Design the crossbar at the bottom of a vehicle's equipment cradle. All four bars in a chassis should be the same piece: 800 a year.

Take the bar's middle as datum. Two posts, 40 mm square, stand on its top face at 280 mm to either side, and their outer faces are 600 mm apart. Lengthwise rails, 40 mm wide and 30 mm high, butt against its sides at the same stations.

On the two outer bars, suspension links pull at brackets: two underneath at ±266 mm, and one on top at 212 mm (rear) or 154 mm (front). Every pin lies 30 mm from the bar's face. Under full braking the top link puts 6 kN into its pin, nearly level and square to the bar. The two inner bars carry the battery bay, and one of them an edge of the equipment tray. Road spray reaches all of them, so a separate 2 mm steel cap is welded over each end of the bar.

The front bar's top link is the worst case, because it pulls farthest from a post. Over the 560 mm between posts, 6 kN at 154 mm from the middle bends the bar sideways with 6,000 × 126 × 434 / 560 = 586 N m.

I lay a 40 × 30 × 3 tube with its 40 mm side along the pull. Its modulus that way is about 3.7 cm³, so the stress is about 157 MPa in S235. A 2 mm wall would see about 213 MPa before any twist, too close to the 235 MPa yield.

The pin stands 45 mm above the tube's axis, so the bar also twists. A closed section takes that well: about 35 MPa of shear.

The bar is sawn square to 600 mm, flush with the posts' outer faces. The lightly loaded inner bars use the same length, which leaves one saw setting.

CAD program (CadQuery, mm):

```python
"""Cradle bar."""

import cadquery as cq

TUBE = 40
STOUT = (TUBE, 30, 3, 5)
FRAME_W = 600


def box_tube(section, length):
    """A length of tube about the y axis."""
    w, h, wall, corner = section
    bore = (
        cq.Workplane("XZ")
        .rect(w - 2 * wall, h - 2 * wall)
        .extrude(length / 2, both=True)
        .edges("|Y")
        .fillet(corner - wall)
    )
    return (
        cq.Workplane("XZ")
        .rect(w, h)
        .extrude(length / 2, both=True)
        .edges("|Y")
        .fillet(corner)
        .cut(bore)
    )


result = box_tube(STOUT, FRAME_W)
```
